Behind a robot's wrist, the forearm's motor bay is open toward the moving parts. Close it, so that dirt and fingertips stay out of the motors.

All sizes are in mm from the wrist's bend axis: x toward the elbow, y along the axis, z up. The bay's mouth lies at x=70 and is 62 wide (y=±31) and 70 high (z=±35). Above and below it are flat faces with M3 threads at y=±21, z=±43.

One motor pokes out of the mouth: its case reaches forward to x=58 between z=±7 and falls back at 45° beyond that. In front, the wrist swings ±120° about the bend axis. It is Ø70 about its own centreline, out to 66 from the axis.

There is no load beyond a knock by hand. It should come off with the wrist in place. 300 a year.

The gap between motor and wrist is narrow, so the guard is thin sheet: 1 mm 5052-H32, laser-cut, bent four times and painted.

Its middle bulges forward to x=53.5, leaving 3.5 mm in front of the motor case. From z=±14 it slopes back to the flat lips, which lie on the faces at x=70. The slope is there for the wrist. At 120° the Ø70 body comes closest at the bend near z=14, and passes it with about 4 mm to spare.

The guard is 59 mm wide in a 62 mm mouth, so it has 1.5 mm at each side. It is lowered in ahead of the motor and then pushed back onto its faces. The inner bend radius equals the sheet's thickness, which this alloy takes. Four screws through the lips hold it.

CAD program (CadQuery, mm):

```python
"""Bay guard. Closes the motor bay behind the wrist."""

import math
import cadquery as cq

BAY_HALF = 31
DECK_X = 70
GUARD, GUARD_T, GUARD_SCREWS = [(54, 14), (DECK_X - 0.5, 35), (DECK_X - 0.5, 48)], 1, (21, 43)
CLEAR = {3: 3.4}
GUARD_HALF, GUARD_BEND = BAY_HALF - 1.5, 1.5  # half width, and radius of its middle line


def round_bends(body, points, radius):
    """Rounds the edges along y that pass through points (x, z)."""
    edges = [body.edges(cq.selectors.NearestToPointSelector((x, 0, z))).val() for x, z in points]
    return body.newObject(edges).fillet(radius)


# The two skins lie half a thickness either side of the middle line and meet on its mitres
(x0, z0), (x1, z1), (x2, z2) = GUARD
half_t = GUARD_T / 2
mitre = half_t * math.tan(math.atan2(x1 - x0, z1 - z0) / 2)
front = [(x0 - half_t, z0 + mitre), (x1 - half_t, z1 + mitre)]
back = [(x0 + half_t, z0 - mitre), (x1 + half_t, z1 - mitre)]

# Upper half of the bent sheet
guard = (
    cq.Workplane("XZ")
    .polyline([
        (x0 - half_t, 0),
        *front,
        (x2 - half_t, z2),
        (x2 + half_t, z2),
        *back[::-1],
        (x0 + half_t, 0),
    ])
    .close()
    .extrude(GUARD_HALF, both=True)
)
guard = round_bends(guard, [front[0], back[1]], GUARD_BEND + half_t)
guard = round_bends(guard, [front[1], back[0]], GUARD_BEND - half_t)
guard = guard.mirror("XY", union=True)

screws = (
    cq.Workplane("YZ", origin=(DECK_X, 0, 0))
    .rect(2 * GUARD_SCREWS[0], 2 * GUARD_SCREWS[1], forConstruction=True)
    .vertices()
    .circle(CLEAR[3] / 2)
    .extrude(-GUARD_T)
)

result = guard.cut(screws)
```
